A small DC motor needs a pinion on its shaft to drive the first plastic wheel of a servo. Heights count from the motor's mounting face.
- Shaft: 1.5 mm steel, knurled to 1.54 from 1.8 to 3.1, ending at 3.3. The pinion must never slip on it.
- Wheel: unfilled nylon, 51 teeth, module 0.3, 20 degrees, shift -0.5, from 1.8 to 2.8, on 9.0 mm centres.
- Reduction 5.67 to 1.
- The motor's boss ends at 1.4, and a fixed bridge crosses at 3.6.
- 2 mN m at stall with sudden reversals; 17,400 rpm.
- Greased, up to 70 °C.
- 200,000 a year.

With 9.0 mm centres and 51 teeth opposite, nine teeth remain for the pinion. At 20 degrees so few would be deeply undercut; a shift of +0.4 removes most of that, close to the 0.47 that would remove it all. The outside diameter becomes 3.54 mm.

The force is only 0.002 / 0.00135 = 1.5 N, so the grip on the shaft decides the material. Just 0.35 mm of wall lies between bore and tooth roots. Brass holds a press fit there for good, where plastic would creep at 70 °C, and it runs well on nylon.

The bore is 1.5 mm to H9 and grips the knurl by up to 0.04 mm, with a 0.1 mm lead-in at the lower end. At 1.7 mm long, the pinion covers the wheel's face on both sides and stays 0.2 mm off the motor's boss and 0.3 mm under the bridge.

Free-cutting C360 rod is turned, drilled, reamed to H9 and parted. The teeth are then hobbed with the blank held on its bore, so that they run true to the shaft.

CAD program (CadQuery, mm):

```python
"""Motor pinion. z = 0 is its lower end, 1.6 mm above the motor's mounting face."""

import math
import cadquery as cq

STAGES = [(0.3, 9, 51, 0.4), (0.3, 10, 50, 0.3), (0.5, 8, 28, 0.4), (0.6, 10, 28, 0.3)]
PRESSURE_ANGLE, ROOT_ROUND = 20, 0.45  # the height of the round root is in modules
STUB = (0, 0.1, 0.1, 0.1)  # moulded teeth are so many modules shorter at tip and root
BALANCE = (0, 0.05, 0, 0.1)  # modules of thickness that the pinion's teeth give to the wheel's, for equal strength
PINION_L = 1.7
PINION_BORE = 1.5
PINION_LEAD_IN = 0.1


def polar(radius, degrees):
    return radius * math.cos(math.radians(degrees)), radius * math.sin(math.radians(degrees))


def gear_outline(module, teeth, shift, tooth_at, stub, thinning):
    """Involute teeth with round roots, one of them pointing at tooth_at degrees."""
    alpha, pitch = math.radians(PRESSURE_ANGLE), module * teeth / 2
    base, tip, root = pitch * math.cos(alpha), pitch + module * (1 + shift - stub), pitch - module * (1.25 - shift - stub)
    thickness = module * (math.pi / 2 + 2 * shift * math.tan(alpha)) - thinning

    def half(radius):
        roll = math.acos(min(base / radius, 1))
        return math.degrees(thickness / 2 / pitch + math.tan(alpha) - alpha - math.tan(roll) + roll)

    start, step = max(base, root + ROOT_ROUND * module), 360 / teeth
    middle = 0.6 * start + 0.4 * tip
    outline = cq.Workplane("XY").moveTo(*polar(start, tooth_at - half(start)))
    for k in range(teeth):
        at = tooth_at + k * step
        outline = (
            outline
            .threePointArc(polar(middle, at - half(middle)), polar(tip, at - half(tip)))
            .lineTo(*polar(tip, at + half(tip)))
            .threePointArc(polar(middle, at + half(middle)), polar(start, at + half(start)))
            .threePointArc(polar(root, at + step / 2), polar(start, at + step - half(start)))
        )
    return outline.close()


def pinion_outline(stage, toward, thinning=0):
    """That stage's pinion, with a tooth toward its wheel."""
    module, teeth, _, shift = STAGES[stage]
    return gear_outline(module, teeth, shift, toward, STUB[stage], module * BALANCE[stage] + thinning)


pinion = (
    pinion_outline(0, 90)
    .extrude(PINION_L)
    .faces(">Z").workplane(origin=(0, 0, PINION_L))
    .hole(PINION_BORE)
    .edges(cq.selectors.NearestToPointSelector((0, 0, 0)))
    .chamfer(PINION_LEAD_IN)
)

result = pinion
```
